The front of a snake robot, 56 mm in diameter, needs a smooth closed end that can slide onto a ladder rung. Measured rearward along x, the first servo's output axis is at x 70, parallel to y; its case begins at x 34.75. M2.5 threads sit in its faces at y ±17, at x 38, z ±11, under 2 mm lugs that start at x 34.5. The covers behind leave z ±17.7 free from there on. The next module swings ±90° about the output axis, and its covers, rounded at 14 mm, lie beyond y 17.2. Inside, the part carries a 34 × 26 mm circuit board at x 10, held by two M2.5 screws at z ±13, with a cable running back past the servo's flank. Two a year, used dry and indoors.

A half ball of 28 mm radius gives the rung nothing to catch, and continues the body's diameter. It is centred at x 20, so the tip lies 78 mm ahead of the axis and the board has room behind it.

Two flanks reach back over the lugs. Four M2.5 screws pass through flank and lug into the servo, so the cap needs no frame of its own. The flanks end short of the next module's swing. Between each pair of screw pads a 14.6 mm channel lets the cable by.

For the board, two 8.4 mm bosses grow from the dome to x 10 and take heat-set inserts, as threads cut in plastic would wear when the board is changed.

At two a year I print it in ABS with a 1.8 mm wall. The dome points up, which keeps support marks on the inside and the rim.

The part in CadQuery (millimetres):

```python
"""Head cap. Blunt dome whose two flanks reach back over the lugs of the covers behind."""

import math
import cadquery as cq

PITCH = 70
BODY_R = 28
WALL = 1.8
RUN = 0.6  # gap between the shells of two links
SEAM = 0.2  # between the shells of one link
CHEEK_R = 14
HEAD_L = 78  # tip to the first axis
TOOTH = 2  # and the ribs between the slots
SLOT = 3
TONGUE = 17.2  # half width of the slotted nose
FORK = TONGUE + (SLOT - TOOTH) / 2  # half width of the room for it
SWEEP_R = BODY_R + RUN
INNER_R = BODY_R - WALL
SERVO_D = 34
CORNER_HOLES_X = (-32, 8)
CORNER_HOLE_Y = 11
M25_PRINT_CLEAR = 2.9
CAP_BORE_D = 5.2
INSERT_D = 3.5
INSERT_HOLE_L = 5.5
FLANK_Y = SERVO_D / 2 + 2  # inner face of the flanks, on the lugs
LUG_X0 = 34.5
SHELL_SCREW_X, SHELL_SCREW_SEAT = PITCH + CORNER_HOLES_X[0], 21.5
HOLLOW_X = 25  # the cable guide's room begins BODY_R / 4 ahead of this
GUIDE_Z = 7.3
GUIDE_R = 3.5
BOSS_D = 8.4
HEAD_PAD_X = 24
HEAD_BOARD_X = 10
HEAD_BOARD_SCREW_Z = 13
FAR = 120  # past the end of any piece


def block(x, y, z):
    """A box between the given (from, to) on each axis."""
    return (
        cq.Workplane("XY")
        .box(x[1] - x[0], y[1] - y[0], z[1] - z[0], centered=False)
        .translate((x[0], y[0], z[0]))
    )


def about(half):
    return -half, half


ALL = about(FAR)


def barrel(radius, start, end):
    """A round body along x from start back to end, closed by a ball about end."""
    diagonal = radius * math.sqrt(0.5)
    return (
        cq.Workplane("XZ")
        .moveTo(end - radius, 0)
        .threePointArc((end - diagonal, diagonal), (end, radius))
        .lineTo(start, radius)
        .lineTo(start, 0)
        .close()
        .revolve(360, (0, 0, 0), (1, 0, 0))
    )


def nose_room():
    """What the link behind sweeps about the servo's output axis. On this cap it only trims the flanks' ends."""
    sweep = cq.Workplane("XY").center(PITCH, 0).circle(SWEEP_R).extrude(2 * BODY_R, both=True)
    return sweep.union(block((PITCH - CHEEK_R - RUN, FAR), about(FAR / 2), about(2 * BODY_R)))


def inner_room(start, end):
    """The hollow of the dome, a ball about end, and the cable guide in the flanks: across the link ahead of the screw pads,
    then between them to the servo's output axis."""
    way = (
        cq.Workplane("XZ")
        .polyline([
            (start - FAR, -FAR / 2),
            (start, -FAR / 2),
            (start, -GUIDE_Z),
            (start + FAR, -GUIDE_Z),
            (start + FAR, GUIDE_Z),
            (start, GUIDE_Z),
            (start, FAR / 2),
            (start - FAR, FAR / 2),
        ])
        .close()
        .extrude(BODY_R, both=True)
        .edges(cq.selectors.BoxSelector((start - 1, -1, -GUIDE_Z - 1), (start + 1, 1, GUIDE_Z + 1)))
        .fillet(GUIDE_R)
    )
    hollow_x = HOLLOW_X - BODY_R / 4
    diagonal = INNER_R * math.sqrt(0.5)
    hollow = (
        cq.Workplane("XZ")
        .moveTo(end - INNER_R, 0)
        .threePointArc(
            (end - diagonal, diagonal),
            (hollow_x, math.sqrt(INNER_R**2 - (end - hollow_x) ** 2)),
        )
        .lineTo(hollow_x, INNER_R)
        .lineTo(PITCH, INNER_R)
        .lineTo(PITCH, 0)
        .close()
        .revolve(360, (0, 0, 0), (1, 0, 0))
    )
    return hollow.intersect(way.union(block(ALL, about(FLANK_Y), ALL)))


def shell_screw_holes(side, diameter=M25_PRINT_CLEAR):
    """The two screws on one side that go through flank and lug into the servo's corner holes."""
    seats = cq.Workplane("XZ", origin=(SHELL_SCREW_X, side * SHELL_SCREW_SEAT, 0)).pushPoints(
        [(0, z) for z in about(CORNER_HOLE_Y)]
    )
    bores = seats.circle(CAP_BORE_D / 2).extrude(-side * BODY_R)
    holes = seats.circle(diameter / 2).extrude(side * (SHELL_SCREW_SEAT - SERVO_D / 2))
    return bores.union(holes)


dome_x = PITCH - HEAD_L + BODY_R

# bosses for the terminator board
board = cq.Workplane("YZ", origin=(HEAD_BOARD_X, 0, 0)).pushPoints(
    [(0, z) for z in about(HEAD_BOARD_SCREW_Z)]
)
bosses = board.circle(BOSS_D / 2).extrude(-BODY_R)
inserts = board.circle(INSERT_D / 2).extrude(-INSERT_HOLE_L)

cap = (
    barrel(BODY_R, PITCH, dome_x)
    .cut(nose_room())
    .cut(block((LUG_X0 - SEAM, FAR), about(FLANK_Y), ALL))
    .cut(block((LUG_X0 - SEAM, FAR), ALL, (FORK - SEAM, FAR)))
    .cut(block((LUG_X0 - SEAM, FAR), ALL, (-FAR, SEAM - FORK)))
    .cut(inner_room(HEAD_PAD_X, dome_x).cut(bosses))
    .cut(shell_screw_holes(1))
    .cut(shell_screw_holes(-1))
    .cut(inserts)
)

result = cap
```
